The case of a socket's plug lock needs a cover that also carries the drive motor, whose shaft points into the case and is the datum here. Seen from the motor's side, the case's room runs from 37 mm left to 9.2 mm right and from 20.5 mm down to 12.5 mm up, inside 2.5 mm walls, with bosses for 2.2 mm screws at 21 left, 16.3 up and at 10 left, 24.3 down; a lever sweeps 0.5 mm below the cover, and a switch's wires rise 25 to 34 mm left, 13 mm down. The motor has a 12 x 10 mm face with a 4 mm boss and two M1.6 threads 9 mm apart, usable only 1.5 mm deep, an open gearbox 9 mm long behind it, and up to 0.075 N·m of torque. It works from -30 to +50 °C near mains wiring; 2,000 a year.

Near mains wiring the plastic must not feed a fire, and it has to stay firm under the heads of small screws, so this is flame-retardant, glass-filled nylon. It is moulded, because plate, motor seat and gear cover then come as one piece.

The plate is 3 mm thick and covers the case's walls, with two ears over the bosses. The motor's screws go in from the case side, through counterbores 1.5 mm deep. That sinks their heads clear of the sweeping lever, and the 1.5 mm left under them lets an M1.6 x 3 screw reach just 1.5 mm into the gearbox. The torque loads each with only 75 / 9 = 8.3 N.

A rectangular sleeve, 12 mm high, surrounds the gearbox and the first 3 mm of the motor's can, so wires and dirt stay out of the open gears. It is drafted 1° and widens towards its mouth, which guides the motor in. A 4.2 mm hole centres the motor's boss, and a 19.8 x 8 mm opening lets the switch's wires out.

The part in OpenSCAD (millimetres):

```openscad
// Lock lid. Carries the motor; its sleeve houses the open gears.

$fn = 96;

DRAFT = 1;
WALL = 2.5;
ROOT_R = 0.6;
LID_T = 3;
CASE_X = [-37, 9.2];  // inside
CASE_Y = [-20.5, 12.5];
LOCK_CORNER_R = 0.8;
LID_SCREWS = [[-21, 16.3], [-10, -24.3]];
MOTOR_W = 12;
MOTOR_T = 10;
MOTOR_GEARS = 9;
MOTOR_SCREW_PITCH = 9;
SWITCH_L = 19.8;
LOCK_SWITCH_X = -26;

SLEEVE_H = MOTOR_GEARS + 3;
SLEEVE_INSET = SLEEVE_H * tan(DRAFT);
ROOT_STEPS = 12;
eps = 0.01;


module oblong(xs, ys, radius) {
    translate([xs[0] + radius, ys[0] + radius])
        offset(r = radius)
            square([xs[1] - xs[0] - 2 * radius, ys[1] - ys[0] - 2 * radius]);
}

// A rectangle (width, height, corner radius) about the origin.
module rounded(size, inset = 0) {
    offset(r = size[2] - inset)
        square([size[0] - 2 * size[2], size[1] - 2 * size[2]], center = true);
}

module slice(size, inset, z) {
    translate([0, 0, z])
        linear_extrude(eps)
            rounded(size, inset);
}

module lock_outline(grow) {
    oblong([CASE_X[0] - grow, CASE_X[1] + grow], [CASE_Y[0] - grow, CASE_Y[1] + grow], grow + LOCK_CORNER_R);
}

module plate() {
    linear_extrude(LID_T)
        difference() {
            union() {
                lock_outline(WALL);
                for (at = LID_SCREWS) translate(at) circle(3);
            }
            for (at = LID_SCREWS) translate(at) circle(2.4 / 2);
            translate([LOCK_SWITCH_X, CASE_Y[0] + 4.5])  // for the switch's wires
                rounded([SWITCH_L, 8, 2]);
        }
}

// The drafted sleeve, with a fillet where it stands on the plate.
module sleeve() {
    size = [MOTOR_W + 4.8, MOTOR_T + 4.8, 2];
    reach = ROOT_R * tan((90 - DRAFT) / 2);
    sections = [  // inset, height
        for (i = [0 : ROOT_STEPS])
            let (a = 270 - (90 - DRAFT) * i / ROOT_STEPS)
                [-reach - ROOT_R * cos(a), ROOT_R * (1 + sin(a))],
        [SLEEVE_INSET, SLEEVE_H]
    ];
    for (i = [0 : len(sections) - 2])
        hull()
            for (s = [sections[i], sections[i + 1]])
                slice(size, s[0], LID_T + s[1] - eps);
}

module motor_pocket() {
    size = [MOTOR_W + 0.8, MOTOR_T + 0.8, 0.6];
    hull() {
        slice(size, SLEEVE_INSET, LID_T);
        slice(size, 0, LID_T + SLEEVE_H);
    }
}

difference() {
    union() {
        plate();
        sleeve();
    }
    motor_pocket();
    translate([0, 0, -eps]) cylinder(r = 4.2 / 2, h = LID_T + 2 * eps);
    for (x = [-1, 1] * MOTOR_SCREW_PITCH / 2)
        translate([x, 0, -eps]) {
            cylinder(r = 1.8 / 2, h = LID_T + 2 * eps);
            cylinder(r = 3.4 / 2, h = LID_T / 2 + eps);
        }
}
```
